Please design the running surface for a propeller that turns in sea water at 2,150 r/min. It slides over a fixed titanium spindle and must come off with hand tools when worn.

Stations are in mm, rising toward the nose. The spindle is 7.97 in diameter, from -24.5 to a flat shoulder at 16, with a 0.8 root radius. A washer and M5 nut, tightened to 3 N m, clamp the piece against that shoulder; the washer's face belongs at -24.8.

Two PEEK bushes in the propeller, bore 10, run from -22 to -12 and from 3.5 to 13.5. The second ends in an 18 mm flange whose face, at 13.5 and chamfered 0.4 at the bore, pushes toward the nose with 66 N. Between the propeller's rear face, at -22, and the nut's washer lies a loose acetal thrust washer, bore 10.1 and 2.4 thick, faced to leave 0.4 of end float. Allow for 300 a year plus spares.

PEEK wants a smooth, hard-wearing partner that stands sea water: 316 stainless steel, turned, with the journal ground true to its bore.

The journal is 9.95 mm, which gives the bushes 0.05 mm of play. An 18 mm collar, 2.5 mm thick, fills the space from the bush flange to the spindle's shoulder. The flange presses on it with 66 N over about 163 mm², or 0.40 MPa. A 0.8 mm chamfer in the bore clears the spindle's root radius.

The wall is just under 1 mm. At 3 N m and ordinary friction the nut pulls at most about 3 / (0.2 × 0.005) = 3,000 N. The weakest place is the chamfered end, 9.35 outside and 8 inside: 3,000 / 18.4 = 163 MPa, against about 205 yield. That is close enough that the nut's torque must be kept.

The part in CadQuery (millimetres):

```python
"""Spindle sleeve."""

import cadquery as cq

RUN = 0.05
DOME_Z = -22
SPINDLE_D = 8
SLEEVE_COLLAR_D, SLEEVE_COLLAR_T = 18, 2.5  # takes the thrust ahead
BUSH_BORE = 10
THRUST_WASHER_T = 2.4
END_FLOAT = 0.4  # set by facing the thrust washer
CAN_END_Z = 16
SLEEVE_COLLAR_Z = CAN_END_Z - SLEEVE_COLLAR_T
SHOULDER_Z = DOME_Z - THRUST_WASHER_T - END_FLOAT

sleeve_r = (BUSH_BORE - RUN) / 2

sleeve = (
    cq.Workplane("XZ")
    .moveTo(SPINDLE_D / 2, SHOULDER_Z)
    .lineTo(sleeve_r - 0.3, SHOULDER_Z)
    .line(0.3, 0.3)
    .lineTo(sleeve_r, SLEEVE_COLLAR_Z - 0.4)
    .tangentArcPoint((0.4, 0.4))
    .lineTo(SLEEVE_COLLAR_D / 2, SLEEVE_COLLAR_Z)
    .lineTo(SLEEVE_COLLAR_D / 2, CAN_END_Z - 0.3)
    .line(-0.3, 0.3)
    .lineTo(SPINDLE_D / 2 + 0.8, CAN_END_Z)
    .line(-0.8, -0.8)
    .close()
    .revolve(360, (0, 0, 0), (0, 1, 0))
)

result = sleeve
```
